Toward the right of the base, a bridge has to cross from the front to the rear frame member and carry the right-hand width unit, which moves the front track rail. The members are steel, and their flange edges are 240 mm apart; the tops must be flush. Nothing locates it along them, so allow for 3 mm of error either way. Measure from the centreline of the unit's post and from the gap's front edge. The post is 8 mm thick and slides from 1 mm to 128 mm back. The unit hangs underneath on M5 screws 20 mm either side of the centreline, 8.5 and 143.5 mm back. The rear rail stands on an 18 mm round spacer 45.5 mm to the right, 120.9 back, with an M5 screw from below. Worst load: 100 N on the table's edge, 209 mm in front of the front screws. Dry room, 150 a year.

A full-length top is not needed here, only a seat for one width unit and one rail spacer. So this is a flat strip of S235, 110 × 240 × 5 mm, laser-cut, welded in at both ends and powder-coated with the frame. It reaches 65 mm to the right of the post but 45 mm to the left, because the spacer stands on the right.

The slot is 14 mm wide for an 8 mm post. That gives the welder his 3 mm each way. The screw holes are drilled once the frame is welded, so they follow the true position.

The load presses the unit up against the plate at the rear screws, with 100 × 209 / 135 = 155 N. Across the 240 mm span this bends the plate with 155 × 143.5 × 96.5 / 240 = 8,900 N mm, and through the countersinks at least 365 mm³ remain: 24 MPa. The 5 mm also leaves metal under countersinks 3.1 mm deep.

CAD program (FreeCAD, mm):

```python
"""Bridge. x = 0 is the centreline of the unit's post and z = 0 the plate's top; y runs to the back, and the gap's front edge lies at y = -110."""

import FreeCAD as App
import Part
from FreeCAD import Vector

DOWN = Vector(0, 0, -1)
CLEARANCE = {3: 3.4, 4: 4.5, 5: 5.5, 6: 6.6, 8: 9, 12: 13}
WIDE_CLEARANCE = {5: 6, 6: 7}  # where a screw must make up for the welded frame's tolerance
BASE_W = 300
BASE_FRONT = -140
BASE_Y = BASE_FRONT + BASE_W / 2
BEAM_FLANGE = 30
OPENING = BASE_W - 2 * BEAM_FLANGE
DECK_T = 5
BRIDGE_X = (-45, 65)  # about the right width unit
TAPE_W = 24
TAPE_RANGE = (8, 88)
REAR_FACE = -3.1
RAIL_SCREW_Y = 14
SPACER_X = (-400, -300, -150, 410, 560)
WIDTH_RANGE = (TAPE_RANGE[0] - TAPE_W, TAPE_RANGE[1] - TAPE_W)
WIDTH_SPAN = 713.5  # from the left width unit's centreline to the right one's
WIDTH_X = (-349, -349 + WIDTH_SPAN)
CARRIAGE_Y = (-30, 10)
POST_BACK = 2
SLOT_END = POST_BACK - WIDTH_RANGE[0] + 2
WIDTH_BLOCK_T = 15
WIDTH_BLOCK_SCREWS = (-20, 20)
WIDTH_FRONT, WIDTH_BACK = CARRIAGE_Y[0] - WIDTH_RANGE[1], CARRIAGE_Y[1] - WIDTH_RANGE[0]  # the blocks' inner faces are the stops
WIDTH_BLOCK_Y = (WIDTH_FRONT - WIDTH_BLOCK_T / 2, WIDTH_BACK + WIDTH_BLOCK_T / 2)
BRIDGE_SLOT_W = 14  # leaves the welder 3 each way; the holes are drilled in the welded frame


def about(size, middle=0):
    return (middle - size / 2, middle + size / 2)


def block(xs, ys, zs):
    """A box between the given faces."""
    return Part.makeBox(xs[1] - xs[0], ys[1] - ys[0], zs[1] - zs[0], Vector(xs[0], ys[0], zs[0]))


def holes(d, points, way, depth):
    """Drilled, reamed or, at a thread's major diameter, tapped holes."""
    return [Part.makeCylinder(d / 2, depth, p, way) for p in points]


def cones(d, end_d, points, way, depth):
    return [Part.makeCone(d / 2, end_d / 2, depth, p, way) for p in points]


def countersunk(m, points, way, depth):
    return holes(CLEARANCE[m], points, way, depth) + cones(2.24 * m, m, points, way, 0.62 * m)


def width_unit_seat(x, slot_w):
    """The carriage's slot and the holes of both blocks, in a plate whose top is z = 0."""
    slot = block(about(slot_w, x), (BASE_FRONT, SLOT_END), (-DECK_T, 0))
    points = [Vector(x + dx, y, 0) for dx in WIDTH_BLOCK_SCREWS for y in WIDTH_BLOCK_Y]
    return [slot] + countersunk(5, points, DOWN, DECK_T)


bridge = block(BRIDGE_X, about(OPENING, BASE_Y), (-DECK_T, 0))
cuts = width_unit_seat(0, BRIDGE_SLOT_W)
cuts += holes(WIDE_CLEARANCE[5], [Vector(SPACER_X[3] - WIDTH_X[1], REAR_FACE + RAIL_SCREW_Y, 0)], DOWN, DECK_T)
for tool in cuts:
    bridge = bridge.cut(tool)

result = bridge.removeSplitter()
Part.show(result)
```
